- Lower skin of a quadcopter's centre: it holds the roots of four separate arms up against a deck.
- Datum: centre of the craft; x across, y lengthwise, in mm.
- The arms' flat undersides rest on it, 10 mm above the ground. At least 5 mm must stay free under everything here, screw heads included.
- M3 screws rise through it at (±15.25, ±15.25) and (±12, ±36.5). Their heads, 5.7 mm across and 1.65 high, bear on its underside.
- In full thrust each arm's inner end presses down with up to 38 N near the screw at 15.25.
- One arm at a time is changed in the field, so this part must stay up on the remaining screws.
- Wet grass and grit. Cheap sheet, no conductive dust in the workshop. 1,000 a year.

Ground clearance sets the thickness: 10 - 2 - 1.65 leaves 6.35 mm under the heads, so 2 mm sheet fits with some room. I take phenolic laminate, which is cheap and makes no conductive dust, and rout it.

One plate across all four roots, rather than a washer plate per arm, stays up when one arm's screws are out. It is 81 mm long. The middle is 38 mm wide, which leaves 0.9 mm outside the heads at x = 15.25; the ends narrow to 33 mm, since their screws sit further in.

The load is mild. 38 N under one head, on a ring of 17 mm², is about 2 MPa.

Nothing bears on the centre line, so three windows go there: 18 x 20 mm in the middle and 12 x 16 mm at each end. All eight holes are 3.2 mm.

The model, in CadQuery:

```python
"""Belly plate. The lower skin of the sandwich that clamps the arms' roots."""

import cadquery as cq

PLATE_T = 2
M3_CLEAR = 3.2
STACK = 30.5  # the 30.5 mm square of flight controller stacks
CHEEK_T = 4.5
CAMERA_W = 28.5
CHEEK_MID = CAMERA_W / 2 - CHEEK_T / 2
ROOT_BOLT = (CHEEK_MID, 36.5)
STACK_BOLT = (STACK / 2, STACK / 2)
BELLY = [(16.5, -40.5, 3), (16.5, -28, 6), (19, -20, 6), (19, 20, 6), (16.5, 28, 6), (16.5, 40.5, 3)]
BELLY_WINDOWS = [(0, 0, 18, 20), (0, -26, 12, 16), (0, 26, 12, 16)]
ROTORS = [  # name, side in x, side in y, sense seen from above (1: anticlockwise), angle of a blade
    ("rear right", -1, 1, -1, 87), ("front right", -1, -1, 1, 20), ("rear left", 1, 1, 1, 91), ("front left", 1, -1, -1, 28)]


def four(p):
    return [(sx * p[0], sy * p[1]) for _, sx, sy, *_ in ROTORS]


def both_sides(half):
    return half + [(-x, y, r) for x, y, r in reversed(half)]


corners = both_sides(BELLY)
belly = cq.Workplane("XY").polyline([c[:2] for c in corners]).close().extrude(PLATE_T)
for x, y, r in corners:
    belly = belly.edges(cq.selectors.NearestToPointSelector((x, y, PLATE_T / 2))).fillet(r)

for x, y, w, length in BELLY_WINDOWS:
    window = (
        cq.Workplane("XY")
        .box(w, length, PLATE_T, centered=(True, True, False))
        .edges("|Z")
        .fillet(3)
        .translate((x, y, 0))
    )
    belly = belly.cut(window)

belly = (
    belly.faces(">Z")
    .workplane(origin=(0, 0, 0))
    .pushPoints(four(STACK_BOLT) + four(ROOT_BOLT))
    .hole(M3_CLEAR)
)

result = belly
```
